The lifting disc of a warehouse robot has a central well, 220 mm across, and a load-bearing rubber ring from radius 288 outward that stands 5 mm high. The bare metal between them is covered by six equal segments. Two of these meet at an index hole that has to stay open; this brief is for those two.

- Index hole: 14 mm across, at radius 248, centred on the line between the two segments.
- Six disc screws lie sunk at radius 207, one under each dividing line, with heads 14 mm across. They must not fall out when loosened, yet a 5 mm key has to reach them with the covering in place.
- The shelf must not rest on this part.
- Exposed to dust and oil. Yearly: 4,000.

The dividing lines do two jobs here, so their width sets the shape. A 5 mm seam passes the key, whose corners press the rubber aside as it turns, but not a 14 mm screw head: the screws turn freely and stay captive under the rubber's edges. Each side is therefore set in by 2.5 mm, parallel to its line.

The pad is die-cut from 3 mm nitrile sheet and glued down. Being 2 mm lower than the load-bearing ring, it stays clear of the shelf. It reaches from radius 112, just back from the well's edge, to 262.

At one side a 16 mm circle, centred on the dividing line at radius 248, bites out the notch. It leaves 1 mm all round the index hole, so a slightly misplaced pad doesn't cover it.

The sheet is the same on both faces. Turned over, one shape serves both sides of the hole, and one die cuts both.

The part in CadQuery (millimetres):

```python
"""Notched pad."""

import math
import cadquery as cq

INNER_PAD = (112, 262, 6, 5, 3)
INDEX_R = 248
INDEX_D = 14


def polar(radius, angle, about=(0, 0)):
    return about[0] + radius * math.cos(math.radians(angle)), about[1] + radius * math.sin(math.radians(angle))


def pad(inner, outer, count, seam, thick):
    half = 180 / count
    apex = (seam / 2 / math.sin(math.radians(half)), 0)
    wedge = (
        cq.Workplane("XY")
        .polyline([apex, polar(2 * outer, -half, apex), polar(2 * outer, half, apex)])
        .close()
        .extrude(thick)
    )
    return cq.Workplane("XY").circle(outer).circle(inner).extrude(thick).intersect(wedge)


notch = (
    cq.Workplane("XY")
    .pushPoints([polar(INDEX_R, 30)])
    .circle((INDEX_D + 2) / 2)
    .extrude(INNER_PAD[4])
)
rubber = pad(*INNER_PAD).cut(notch)

result = rubber
```
